Design the block that joins a supply wire to a soldered copper bar inside an electricity meter. Distances in mm are from the wire's axis and from the face where it enters.

- Wire: 2.5 to 16 mm², bare end.
- Two M5 x 0.8 screws clamp it from the front, 4 and 11 from the entry face, at 2 N m each. They start from a face 8.25 in front of the axis.
- Copper bar, 4 in diameter, parallel to the wire, 1.5 behind its axis. It comes from the other end and stops 18 from the entry face. It is soft-soldered.
- An M3 x 5 screw in the same front face, 20.5 from the entry face, holds a ring tag.
- Room: 10.2 wide, 14.2 deep, 24.2 long.
- 40 A continuous, 1.2 kA for half a cycle.
- Wire pull 100 N.

The meter takes eight, so 400,000 a year.

Everything here is a straight hole in a block, so the part is sawn from 10 x 14 mm flat bar, 24 long, then drilled and tapped in a jig. C360 brass cuts freely and conducts well enough: about 107 mm² surround the bore. Tin plating helps the solder take.

The bore is 6.5 mm, which a stranded 16 mm² wire enters easily, and 14 deep, so both screws land on the wire. The front wall is 5 mm thick, giving each screw six turns of thread. At 2 N m a screw pushes with about 2000 N. The two side walls, 1.75 mm each over 14 mm, carry both screws at 4000/49 = 82 MPa.

The bar's socket is 4.1 mm wide and 6 deep. It is blind, so solder can't run into the wire's bore. The ring tag's hole also stops short of it, which keeps solder out of the M3 thread.

The part in build123d (millimetres):

```python
"""Terminal. The wire's bore runs up the Z axis, and the screws come from -Y."""

from math import radians, tan
from build123d import *

DRAFT = 0.6
TERMINAL = (10, 14, 24)
TERMINAL_Y = 12
TERMINAL_Z = 6.5
BORE, BORE_DEPTH, CLAMP_WALL, CLAMP_Z, CLAMP_PITCH = 6.5, 14, 5, 4, 7
CLAMP_D = 5
TAG_SCREW = (3, 5)
TAG_Z = 27
TAG_HOLE = (2.5, 6.2)
WIRE_Y = TERMINAL_Y + CLAMP_WALL + BORE / 2
SOCKET_D = 4.1
SOCKET = 6
LINK_Y = WIRE_Y + 1.5
BACKWARD = Rot(-90, 0, 0)
ON_BASE = (Align.CENTER, Align.CENTER, Align.MIN)
CUT = Mode.SUBTRACT


def pad(spots, size, y0, y1, draft=DRAFT, corner=0):
    """Pads or pockets at (x, z) spots that narrow from y0 to y1; size is a diameter, (wide, high) or a list of corners."""
    way = 1 if y1 < y0 else -1
    with BuildPart() as pads:
        with BuildSketch(Plane((0, y0, 0), (way, 0, 0), (0, -way, 0))):
            with Locations([(way * x, z) for x, z in spots]):
                if isinstance(size, list):
                    Polygon(*[(way * x, z) for x, z in size], align=None)
                elif not isinstance(size, tuple):
                    Circle(size / 2)
                elif 2 * corner == size[0]:
                    SlotOverall(size[1], size[0], rotation=90)
                else:
                    RectangleRounded(*size, corner) if corner else Rectangle(*size)
        extrude(amount=abs(y1 - y0), taper=draft)
    return pads.part


def drilled(d, depth):
    """A blind hole up the Z axis, with the drill's point."""
    with BuildPart() as hole:
        Cylinder(d / 2, depth, align=ON_BASE)
        with Locations((0, 0, depth)):
            Cone(d / 2, 0, d / 2 * tan(radians(31)), align=ON_BASE)
    return hole.part


with BuildPart() as terminal:
    with Locations((0, TERMINAL_Y + TERMINAL[1] / 2 - WIRE_Y, 0)):
        Box(*TERMINAL, align=ON_BASE)
    add(drilled(BORE, BORE_DEPTH), mode=CUT)
    add(pad([(0, CLAMP_Z + k * CLAMP_PITCH) for k in (0, 1)], CLAMP_D, TERMINAL_Y - WIRE_Y, 0, 0), mode=CUT)
    # Blind socket for the link, and the thread for a ring tag
    add(Pos(0, LINK_Y - WIRE_Y, TERMINAL[2]) * Rot(180, 0, 0) * drilled(SOCKET_D, SOCKET), mode=CUT)
    add(Pos(0, TERMINAL_Y - WIRE_Y, TAG_Z - TERMINAL_Z) * BACKWARD * drilled(*TAG_HOLE), mode=CUT)
    add(pad([(0, TAG_Z - TERMINAL_Z)], TAG_SCREW[0], TERMINAL_Y - WIRE_Y, TERMINAL_Y - WIRE_Y + TAG_SCREW[1], 0), mode=CUT)

result = terminal.part
```
